The upright axis of a gantry hangs on its horizontal carriage by this plate. Positions in mm from the carriage's middle (right positive) and the beam's mid-height.

- Behind: a flat plate, 200 wide, heights -57 to 49. M6 threads at ±67, heights -42, -26, 22 and 38; 6 mm dowels stand out at (±42.5, -38.5)
- In front: a slide 74 wide, heights -58 to 62. M5 threads at ±19, heights -46 and 50; 5 mm dowel holes at 12, heights -30 and 34
- The slide goes on first, on the bench; the axis is then mounted from the front
- A cable arm's flat foot, at -74 to -50 and heights -21.5 to 16.5, needs two M5 threads at -66, heights -10.5 and 5.5
- A belt screw behind, at (52, 22.5), must be reached with a 5 mm key over 8 mm of travel
- Emergency stop: 159 Nm, turning the slide in the plate's plane
- 400 a year

Two joints meet here, made from opposite sides. The slide's four M5 enter from behind, and the eight M6 from the front, outside the slide. All heads are sunk: the rear ones would hold the plate off its neighbour, and one front head would touch the arm's foot. At 12 mm thick, the plate hides an M6 head and keeps 5.5 mm under it.

The four M5 stand 51.6 mm from their centre and hold 4 x 7 kN x 0.15 x 0.0516 m = 217 Nm by friction, against 159 Nm. Two 5 mm dowels pressed into this plate set the slide's angle; a 6.02 mm hole on the left and a level slot of 6.06 x 8 mm on the right slip over the dowels behind. The hole places the plate, and the slot only squares it. Two round holes could jam: m6 dowels have only 0.008 to 0.016 mm of play in round slip holes, while hole distances milled to ±0.02 mm in two pieces can differ by 0.04 mm. The slide's designer is asked for the same at its lower dowel hole: an upright slot of 5.06 x 7 mm, 5 mm deep. Without it, the slide may not go on.

The plate is 150 mm wide, with an 82 mm crown that rises to height 62 to back the slide's upper screws. A slot of 6.5 x 14.5 mm passes the key. It is milled from 6061-T6, since flat faces, reamed holes and the dowel slot decide how square the axis hangs.

The part in FreeCAD (millimetres):

```python
"""Z adapter plate."""

import math
import FreeCAD as App
import Part
from FreeCAD import Vector

CLEAR = {2: 2.4, 2.5: 2.9, 3: 3.4, 4: 4.5, 5: 5.5, 6: 6.6, 8: 9}
SINK = {2.5: 5, 3: 6, 4: 8, 5: 9.5, 6: 11, 8: 15}
SLIP = {4: 4.02, 5: 5.02, 6: 6.02}  # dowels are pressed into one piece, and the other slips over them with holes of this size
BELT_Z = 22.5
CARRIAGE_LOW = -57
CARRIAGE_TOP = 49
CLAMPS_X = (-56, 49)
LOCK_SHIFT = 3
KEY_SLOT_L = 8
LOCKS_X = (CLAMPS_X[0] - LOCK_SHIFT, CLAMPS_X[1] + LOCK_SHIFT)
PLATE_T = 12
Z_PLATE_L, Z_PLATE_CROWN_W = 150, 82
Z_PLATE_SCREWS = [(i * 67, z) for i in (-1, 1) for z in (-42, -26, 22, 38)]
Z_PLATE_DOWELS = [(i * 42.5, -38.5) for i in (-1, 1)]  # the left dowel locates the plate; the right one only squares it, in a slot
Z_PLATE_SLOT_L, Z_PLATE_SLOT_W, Z_PLATE_SLOT_LEAD = 8, 6.06, 0.3
SLIDE_Z = 2
SLIDE_L = 120
SLIDE_SCREWS = [(i * 19, k * 48) for i in (-1, 1) for k in (-1, 1)]
SLIDE_DOWELS = [(12, k * 32) for k in (-1, 1)]
KEY_HOLE = 6.5
END_SCREW = 30
Z_CHAIN_END_Z = 27.5
ARM_SCREW_X = -66
ARM_SCREW_Z = 8
ARM_Z = Z_CHAIN_END_Z - END_SCREW
FRONT = Vector(0, -1, 0)
BACK = Vector(0, 1, 0)
SIDES = (-1, 1)


def at(point, way):
    """The place of a screw, pin or hole that enters at point and runs along way."""
    return App.Placement(Vector(*point), App.Rotation(Vector(0, 0, -1), way))


def turned(*outline):
    """A solid of revolution about z, from (diameter, z) corners."""
    corners = [Vector(d / 2, 0, z) for k, (d, z) in enumerate(outline) if (d, z) != outline[k - 1]]
    face = Part.Face(Part.makePolygon(corners + corners[:1]))
    return face.revolve(Vector(0, 0, 0), Vector(0, 0, 1), 360)


def bore(*steps, lead=0, point=False):
    """The room of a stepped hole, from (diameter, depth) pairs."""
    outline, above = [(0, 0), (steps[0][0] + 2 * lead, 0)], lead
    for d, depth in steps:
        outline += [(d, -above), (d, -depth)]
        above = depth
    return turned(*outline, (0, -depth - point * d / 2 / math.tan(math.radians(59))))


def counterbored(size, through, grip):
    return bore((SINK[size], through - grip), (CLEAR[size], through))


def reamed(d, depth):
    return bore((d, depth), (round(d - 0.2, 1), depth + 0.5), lead=0.3, point=True)


def holes(plate, room, way, points):
    return plate.cut([room.transformed(at(point, way).toMatrix()) for point in points])


def slot(x, y, z, travel, width, depth):
    """The room of a slot along x, centred on x and z, that runs back from y."""
    a, r = travel / 2, width / 2
    low_left, low_right = Vector(x - a, y, z - r), Vector(x + a, y, z - r)
    top_left, top_right = Vector(x - a, y, z + r), Vector(x + a, y, z + r)
    wire = Part.Wire([
        Part.LineSegment(low_left, low_right).toShape(),
        Part.Arc(low_right, Vector(x + a + r, y, z), top_right).toShape(),
        Part.LineSegment(top_right, top_left).toShape(),
        Part.Arc(top_left, Vector(x - a - r, y, z), low_left).toShape(),
    ])
    return Part.Face(wire).extrude(Vector(0, depth, 0))


def lock_slot(y, travel, width, depth):
    """A slot along x, for the screw that locks the belt's tension or for its key."""
    return slot(LOCKS_X[1], y, BELT_Z, travel, width, depth)


def make_z_plate():
    body = Part.makeBox(Z_PLATE_L, PLATE_T, CARRIAGE_TOP - CARRIAGE_LOW,
                        Vector(-Z_PLATE_L / 2, -PLATE_T, CARRIAGE_LOW))
    crown = Part.makeBox(Z_PLATE_CROWN_W, PLATE_T, SLIDE_Z + SLIDE_L / 2 - CARRIAGE_LOW,
                         Vector(-Z_PLATE_CROWN_W / 2, -PLATE_T, CARRIAGE_LOW))
    plate = body.fuse(crown).removeSplitter()
    corners = [e for e in plate.Edges
               if abs(abs(e.CenterOfMass.x) - Z_PLATE_CROWN_W / 2) < 1e-4
               and abs(e.CenterOfMass.y + PLATE_T / 2) < 1e-4
               and abs(e.CenterOfMass.z - CARRIAGE_TOP) < 1e-4]
    plate = plate.makeFillet(7.5, corners)

    plate = plate.cut(lock_slot(-PLATE_T, KEY_SLOT_L, KEY_HOLE, PLATE_T))
    plate = holes(plate, counterbored(6, PLATE_T, 5.5), BACK, [(x, -PLATE_T, z) for x, z in Z_PLATE_SCREWS])
    plate = holes(plate, counterbored(5, PLATE_T, 6), FRONT, [(x, 0, SLIDE_Z + z) for x, z in SLIDE_SCREWS])
    plate = holes(plate, bore((5, PLATE_T)), BACK, [(ARM_SCREW_X, -PLATE_T, ARM_Z + side * ARM_SCREW_Z) for side in SIDES])
    plate = holes(plate, bore((SLIP[6], PLATE_T), lead=0.3), FRONT, [(x, 0, z) for x, z in Z_PLATE_DOWELS[:1]])

    # it points at the round hole, and takes up the scatter of the dowels' distance
    x, z = Z_PLATE_DOWELS[1]
    plate = plate.cut(slot(x, -PLATE_T, z, Z_PLATE_SLOT_L - Z_PLATE_SLOT_W, Z_PLATE_SLOT_W, PLATE_T))
    rim = [e for e in plate.Edges
           if abs(e.CenterOfMass.y) < 1e-4
           and (e.CenterOfMass - Vector(x, 0, z)).Length < Z_PLATE_SLOT_L / 2]
    plate = plate.makeChamfer(Z_PLATE_SLOT_LEAD, rim)

    return holes(plate, reamed(5, 7.5), BACK, [(x, -PLATE_T, SLIDE_Z + z) for x, z in SLIDE_DOWELS])


result = make_z_plate()
Part.show(result)
```
